Design the shelf under a drone's nose that carries its flight controller. Datum: the middle of the underside of a 25 mm wide cross beam, from which the shelf hangs.

- Beam: M4 threads 60 mm either side of the datum.
- Flight controller (210 g, 96 × 40 mm) on top: M4 threads at ±42 mm, 67.5 mm forward.
- Battery connector (480 g) on top: M4 threads at ±25 mm, 67.5 mm rearward. It is pushed down at every battery change, on contacts 116.5 mm rearward. Four M6 screws also hold it to the power terminals on the back of the beam.
- Two rod antennas hang below, on M4 studs at ±110 mm, 106.5 mm rearward.
- The nose cover is screwed on from the front with M4 at ±60 mm, 13 mm below the datum; its seat is 98.5 mm forward.
- A camera lead passes through, 39.5 mm forward on the centre line.
- Vibration, damp, 2 g landings.
- 2,000 a year.

Everything but the nose cover fastens to one level, so a flat sheet with one bend does it. At 2,000 a year laser cutting and bending need no special tool.

I take 3 mm of 5052-H32, which bends at an inner radius of 3 mm without cracking and resists damp. The thickness also stiffens the part behind the beam, which overhangs and shares the push on the battery connector with that connector's M6 screws.

The sheet is 160 mm wide and 216 mm long. Only at the rear does it widen to 242 mm, in two ears for the antennas. At the front a 22 mm lip turns down and meets the nose cover's screws.

Antennas and cover need threads, and 3 mm of soft sheet holds few turns of M4. Four 5.4 mm holes therefore take pressed-in nuts. The two in the lip are drilled after bending, so that the bend's tolerance doesn't shift them. A 40 × 12 mm window passes the camera lead. The tray is anodised.

The part in OpenSCAD (millimetres):

```openscad
// Avionics tray.

$fn = 96;
eps = 0.01;

ARM_Z = 700;  // arm axes above the floor
CLEAR_M4 = 4.5;
BEAM_H = 76;
CROSS_Y = 467.5;
TRAY_W = 160;
TRAY_T = 3;
TRAY_FRONT = -566;
TRAY_BACK = -350;
TRAY_LIP = 22;
ROD_AT = [110, -361];  // the rod antennas hang on ears of the tray, about 65 outside the lower rotors' discs
ROD_EAR = 11;
FLIGHT_SCREW = [42, -535];
SOCKET_SCREW = [25, -400];
TRAY_SCREW = 60;
FACE_SCREW = [60, 649];
SIDES = [-1, 1];

BEAM_BOTTOM = ARM_Z - BEAM_H / 2;
TRAY_SLOT = -507;
TRAY_WINDOW = [40, 12];
CORNER_R = 5;  // window, ears and their inner corners
CLINCH_D = 5.4;
TRAY_SPOTS = [FLIGHT_SCREW, SOCKET_SCREW, [TRAY_SCREW, -CROSS_Y]];

front = TRAY_FRONT + CROSS_Y;
back = TRAY_BACK + CROSS_Y;

module tray_slot() {
    translate([0, TRAY_SLOT + CROSS_Y])
        offset(r = CORNER_R)
            square(TRAY_WINDOW - 2 * [CORNER_R, CORNER_R], center = true);
}

// The outline from above, with the holes that are cut flat.
module tray_plan() {
    ear = ROD_AT[1] - ROD_EAR + CROSS_Y;
    wide = ROD_AT[0] + ROD_EAR;
    past = front - 2 * CORNER_R;  // the rounded front corners lie clear of the lip

    difference() {
        offset(r = CORNER_R) offset(r = -2 * CORNER_R) offset(delta = CORNER_R)
            polygon([
                [TRAY_W / 2, past], [TRAY_W / 2, ear], [wide, ear], [wide, back],
                [-wide, back], [-wide, ear], [-TRAY_W / 2, ear], [-TRAY_W / 2, past]
            ]);
        tray_slot();
        for (s = SIDES) {
            for (p = TRAY_SPOTS)
                translate([s * p[0], p[1] + CROSS_Y]) circle(d = CLEAR_M4);
            translate([s * ROD_AT[0], ROD_AT[1] + CROSS_Y]) circle(d = CLINCH_D);
        }
    }
}

// The bent sheet from the side: y, z.
module tray_profile() {
    bend = [front + 2 * TRAY_T, -2 * TRAY_T];
    step = 360 / $fn;

    polygon([
        [back, 0],
        for (a = [90 : step : 180]) bend + 2 * TRAY_T * [cos(a), sin(a)],
        [front, -TRAY_LIP],
        [front + TRAY_T, -TRAY_LIP],
        for (a = [180 : -step : 90]) bend + TRAY_T * [cos(a), sin(a)],
        [back, -TRAY_T]
    ]);
}

difference() {
    intersection() {
        rotate([90, 0, 90])
            linear_extrude(height = 2 * TRAY_W, center = true)
                tray_profile();
        translate([0, 0, -TRAY_LIP - 1])
            linear_extrude(height = TRAY_LIP + 2)
                tray_plan();
    }
    // clinch holes in the front lip
    for (s = SIDES)
        translate([s * FACE_SCREW[0], front - eps, FACE_SCREW[1] - BEAM_BOTTOM])
            rotate([-90, 0, 0])
                cylinder(d = CLINCH_D, h = TRAY_T + 2 * eps);
}
```
